Each fuse in a switch cover sits behind a pane that shows its label and, moved 6 mm down by a finger, lets a 4 mm probe reach the lower blade. Measured from the fuse's middle, the opening is 28.3 mm wide and runs from y = -50.7 to 33, with free room below it. Rails lie 2 mm behind the cover's front. Notches in the side walls span y = 4 to 14 and -42 to -32, and end in shoulders 11.5 mm behind the front. A sprung arm on the cover, 3.4 mm wide at y = 16 to 19.4 and x = -7.7 to -5.7, rises 0.6 mm above the rails. An 8 mm shutter stands at y = -29.7, and the blade lies between y = -27 and -39. Beside the shutter the cover has a well, x = 4.2 to 10.7 and y = -43 to -31.8, into which a 6 mm hole in the pane at x = 7.7 and y = -33.5 opens. A 27.4 x 10 mm film label goes at the top. A finger may push with 50 N. The yearly need is 180,000, in flame-retardant quality.

The fuse must be read through it, so it is clear polycarbonate from a polished injection mould, gated on the edge that the label hides.

The pane is 27.4 mm wide and 1.8 mm thick, and runs 0.2 mm in front of the rails. Four legs reach back to the notches. Their barbs hook 0.45 mm behind the 28.3 mm opening, and since the legs are 4 mm wide in notches 10 mm long, the notches also limit the slide to 6 mm.

The back is recessed 0.4 mm over the viewing field. The cover's arm drops into the field's upper corner when the pane is up, and into a second recess when it is down.

The 7.4 mm probe hole sits at y = -28.5, in front of the shutter. Slid down, it leaves about 4.5 mm open below the shutter's edge, enough for the probe. A ring round the hole, 1.2 mm high, gives the finger a hold, and an arrow shows the way.

CAD program (build123d, mm):

```python
"""Window, shown up. X and Y run from the fuse's middle, Y upward; Z runs forward, with the cover's front at Z = 102."""

from build123d import *

DRAFT, WALL = 0.5, 2
FRONT = 102
BAY_FROM = -50.7
BAY_TO = 33
RAIL_Z = FRONT - WALL
DETENT_Y = 16
DETENT_W = 3.4
PANE_X, PANE_BACK, PANE_RECESS, SLIDE = 13.7, RAIL_Z + 0.2, 0.4, 6
LEGS_Y, LEG_W, LEG_CATCH = (10, -36), 4, 90.5
PROBE_Y = -28.5
GUIDE_AT = (7.7, -33.5)
BOSS_AT = (-7.2, -44)
LABEL_W, LABEL_T = 10, 0.2
CUT = Mode.SUBTRACT


def level(z):
    return Plane.XY.offset(z)


def across(y):
    """Sketches of (x, z); they extrude toward -Y."""
    return Plane.XZ.offset(-y)


def span(u0, u1, v0, v1, mode=Mode.ADD):
    with Locations(((u0 + u1) / 2, (v0 + v1) / 2)):
        Rectangle(abs(u1 - u0), abs(v1 - v0), mode=mode)


def block(x0, x1, y0, y1, z0, z1, taper=DRAFT, mode=Mode.ADD):
    """A rib or pocket that has these sizes at z0 and narrows toward z1."""
    with BuildSketch(level(z0)) as root:
        span(x0, x1, y0, y1)
    return extrude(root.sketch, z1 - z0, taper=taper, mode=mode)


def pegs(places, d, z0, z1, taper=DRAFT, mode=Mode.ADD):
    """Round bosses or holes of diameter d at z0 that narrow toward z1."""
    with BuildSketch(level(z0)) as root:
        with Locations(*places):
            Circle(d / 2)
    return extrude(root.sketch, z1 - z0, taper=taper, mode=mode)


with BuildPart() as window:
    for y in LEGS_Y:
        with BuildSketch(across(y + LEG_W)):
            Polygon((12.4, PANE_BACK), (12.7, LEG_CATCH - 2.2), (13.8, LEG_CATCH - 2.2), (14.6, LEG_CATCH - 0.7), (14.6, LEG_CATCH - 0.1), (13.8, LEG_CATCH - 0.1), (PANE_X, PANE_BACK))
        extrude(amount=LEG_W)
    mirror(about=Plane.YZ)
    block(-PANE_X, PANE_X, BAY_FROM, BAY_TO - 0.2, PANE_BACK, FRONT, 0)
    draft(faces().filter_by(Axis.Y).filter_by_position(Axis.Z, 0, RAIL_Z), level(PANE_BACK), -DRAFT)
    block(-PANE_X, PANE_X, BAY_TO - LABEL_W - 0.4, BAY_TO, FRONT - LABEL_T, FRONT, 0, CUT)
    # Viewing field and a second recess: the cover's spring arm drops into one or the other
    with BuildSketch(level(PANE_BACK)):
        span(-11.2, 11.2, -47.5, DETENT_Y + DETENT_W)
        span(-11.2, 0, DETENT_Y + SLIDE - 0.1, DETENT_Y + DETENT_W + SLIDE + 0.2)
        fillet(vertices(), 1.5)
    extrude(amount=PANE_RECESS, taper=45, mode=CUT)
    # Finger ring, bar, cross, clip and pips
    with BuildSketch(level(FRONT)):
        span(-10, 10, -22.7, -21.7)
        with Locations((8.4, -26.6)):
            Rectangle(5.2, 1.2)
            Rectangle(1.2, 4.8)
        span(-9.4, -4.8, -42, -38)
        span(-8.4, -5.8, -41, -38, CUT)
        with Locations((BOSS_AT[0], -44.7), (0, -48.8)):
            Circle(1.3)
    extrude(amount=0.6)
    pegs([(0, PROBE_Y)], 10.8, FRONT, FRONT + 1.2)
    fillet(edges().sort_by(Axis.Z)[-1], 0.7)
    pegs([(0, PROBE_Y)], 7.4, PANE_BACK, FRONT + 2, 0, CUT)
    pegs([GUIDE_AT], 6, PANE_BACK, FRONT, 0, CUT)
    with BuildSketch(level(FRONT)), Locations((GUIDE_AT[0], -41.7)):  # arrow: the way it slides
        Polygon((0, 0), (2.2, 2.2), (1.1, 2.2), (1.1, 4.4), (-1.1, 4.4), (-1.1, 2.2), (-2.2, 2.2))
    extrude(amount=-0.3, mode=CUT)

result = window.part
```
